A boom swings on an upright shaft through a worm gearbox. This part stands on the gearbox, holds the shaft's upper bearing and ends the swing. Heights are from the gearbox's top face, which is 104 mm round.

- Gearbox: pilot 70 × 2.5 mm, four M8 threads on an 85 mm circle at 45°.
- Bearing: 55 mm outside, 17 mm high, from 7 mm up. A 55 × 7 mm shaft seal belongs above it. The shaft has a 36 mm collar just below the bearing.
- The boom's hub turns above, with its disc at 40 mm. A 10 mm dowel hangs from it to 23.5 mm, at a 38 mm radius, opposite the boom.

Stop the dowel softly, just past 50° each way. Polyurethane sleeves are available, 10 × 14 × 16 mm. The slip clutch lets 150 N m through, and the jet loads the bearing with 2.8 kN. On a wall the shaft lies level, and the weight of tool and hose turns the boom with up to 65 N m more. Spray collects on top. 60 a year.

Bearing, seal and gearbox pilot must share an axis, so the part is turned from 6061, 104 mm across and 33 mm high. A 70.05 mm recess fits over the pilot. The 55 mm seat starts 7 mm up and is deep enough for the bearing with the seal above it.

The stops need room below the hub. A ring-shaped channel, 61 to 100 mm across with its floor at 22 mm, lets the dowel pass 1.5 mm above the floor. It also gives access to the four M8 screws, whose heads are sunk flush.

Two 10 mm holes take steel pins that carry the sleeves. Dowel and sleeve touch with their axes 12 mm apart, which is 18.2° on the 38 mm radius. With the pins at 68.5°, the swing ends at 50.3°. On a wall the weight can push the same way as the drive. Each pin then takes (150 + 65) N m / 38 mm = 5.7 kN, so the holes are 17 mm deep.

Water that collects in the channel leaves by a 5 mm drain near its floor.

CAD program (build123d, mm):

```python
"""Turret."""

from math import cos, radians, sin
from build123d import *

LEAD = 0.5                          # lead-in chamfer of seats and spigots
BORE_GRIP = 0.01
CLEAR = {3: 3.4, 4: 4.5, 5: 5.5, 6: 6.6, 8: 9, 10: 11, 12: 13.5}
COUNTERBORE = {4: 8, 5: 10, 6: 11, 8: 14, 10: 17, 12: 20}
WORM_PILOT = 70
WORM_PCD = 85
TURRET_D = 104
TURRET_H = 33
TURRET_WEB = 7
TOP_BEARING = (30, 55, 17)
STOP_D = 10
STOP_R = 38
STOP_ANGLE = 68.5
STOP_PIN = 32
BUFFER = (14, 16)
STOP_TRACK, STOP_FLOOR, TURRET_SEAT = (61, 100), 22, 14                              # the channel that the stops stand in
PX = (1, 0, 0)
PY = (0, 1, 0)
PZ = (0, 0, 1)
HANGING = (Align.CENTER, Align.CENTER, Align.MAX)


def facing(at, normal, x=None):
    """The place at a point whose z looks along the normal."""
    return Plane(origin=at, z_dir=normal, x_dir=x or (PY if abs(normal[0]) > 0.9 else PX if normal[0] == 0 else None)).location


def circle_of(pcd, count, start=0):
    return [(pcd / 2 * cos(radians(start + 360 * k / count)), pcd / 2 * sin(radians(start + 360 * k / count))) for k in range(count)]


def half_section(*corners):
    """The sketch of a turned piece from corners (radius, z) or (radius, z, chamfer)."""
    points = []
    for before, corner, after in zip(corners[-1:] + corners[:-1], corners, corners[1:] + corners[:1]):
        here = Vector(corner[:2])
        points += [here + (Vector(other[:2]) - here).normalized() * corner[2] for other in (before, after)] if len(corner) > 2 else [here]
    with BuildSketch(Plane.XZ) as sketch:
        Polygon(*points, align=None)
    return sketch.sketch


def holes(points, normal, d, depth, lead=0):
    """Flat-bottomed holes from points of a face that looks along the normal, with a lead-in chamfer."""
    with Locations(*[facing(point, normal) for point in points]):
        Cylinder(d / 2, depth, align=HANGING, mode=Mode.SUBTRACT)
        if lead:
            Cone(d / 2, d / 2 + lead, lead, align=HANGING, mode=Mode.SUBTRACT)


def counterbored(points, normal, d, seat, depth):
    holes(points, normal, CLEAR[d], depth)
    holes(points, normal, COUNTERBORE[d], seat)


WORM_BOLTS = circle_of(WORM_PCD, 4, 45)
STOP_PINS = [(side * STOP_R * sin(radians(STOP_ANGLE)), STOP_R * cos(radians(STOP_ANGLE))) for side in (1, -1)]

seat, pilot = TOP_BEARING[1] / 2 - BORE_GRIP, WORM_PILOT / 2 + 0.025
with BuildPart() as turret:
    revolve(half_section((pilot, 0, LEAD), (TURRET_D / 2, 0), (TURRET_D / 2, TURRET_H, 1), (seat, TURRET_H, LEAD), (seat, TURRET_WEB), (seat - 3.5, TURRET_WEB), (seat - 3.5, 3), (pilot, 3)), Axis.Z)
    with BuildSketch(Plane.XY.offset(STOP_FLOOR)):
        Circle(STOP_TRACK[1] / 2)
        Circle(STOP_TRACK[0] / 2, mode=Mode.SUBTRACT)
    extrude(amount=TURRET_H, mode=Mode.SUBTRACT)
    counterbored([(x, y, STOP_FLOOR) for x, y in WORM_BOLTS], PZ, 8, STOP_FLOOR - TURRET_SEAT, STOP_FLOOR)
    holes([(x, y, STOP_FLOOR) for x, y in STOP_PINS], PZ, STOP_D, STOP_PIN - BUFFER[1] + 1)
    holes([(0, TURRET_D / 2, STOP_FLOOR + 2.6)], PY, 5, 5)          # drain

result = turret.part
```
